Four menu keys on a furnace's control panel pass the finger's push through a clear film to small switches on a circuit board.

- Panel: steel 1.5 mm thick, with an 11.6 mm hole for each key, at a pitch of 22 mm
- Film: 0.15 mm, glued to the panel's front and unbroken over the holes; it must lie flat there
- Switch: its 3.5 mm button ends 2.7 mm behind the panel's front face, moves 0.25 mm and snaps at 2.6 N
- With the film, a press takes 3 to 4 N
- The key must never hold its switch down by itself
- It must not fall out forwards if the film tears
- Dry room air; wiping fluid stays outside the film
- 1600 keys a year

The key fills the space between film and button and has no fixing of its own. It is 2.7 mm high, so its top is level with the panel and the film lies flat.

The 11 mm cap has 0.6 mm of play in its hole. A 13 mm collar behind the panel keeps it from falling out: even with the cap pushed to one side, the collar still overlaps the hole's edge by 0.4 mm.

The collar is 0.8 mm thick and starts 1.9 mm below the top. That leaves 0.4 mm to the back of the panel. If it touched there, a board fitted slightly too close would clamp the key and hold the switch down.

I turn it from acetal bar. Acetal slides dry on the hole's edge, and 1600 small round pieces a year need no mould. A 0.3 mm chamfer takes the sharp edge off the top, where the film bends over it at each press.

The model, in OpenSCAD:

```openscad
// Menu key.

$fn = 96;

T = 1.5;
SMALL_KEY = 11;
BOARD_GAP = 7;
TACT_H = 4.3;
// the keys lie under the membrane
KEY_TOP = 0;
KEY_FOOT = TACT_H - BOARD_GAP;
KEY_COLLAR = 2;
KEY_EDGE = 0.3;
KEY_SHOULDER = -T - 0.4;  // clear of the panel, so that no key is held down

module key(d) {
    r = d / 2;
    r_collar = (d + KEY_COLLAR) / 2;
    rotate_extrude()
        polygon([
            [0, KEY_FOOT],
            [r_collar, KEY_FOOT],
            [r_collar, KEY_SHOULDER],
            [r, KEY_SHOULDER],
            [r, KEY_TOP - KEY_EDGE],
            [r - KEY_EDGE, KEY_TOP],
            [0, KEY_TOP]
        ]);
}

key(SMALL_KEY);
```
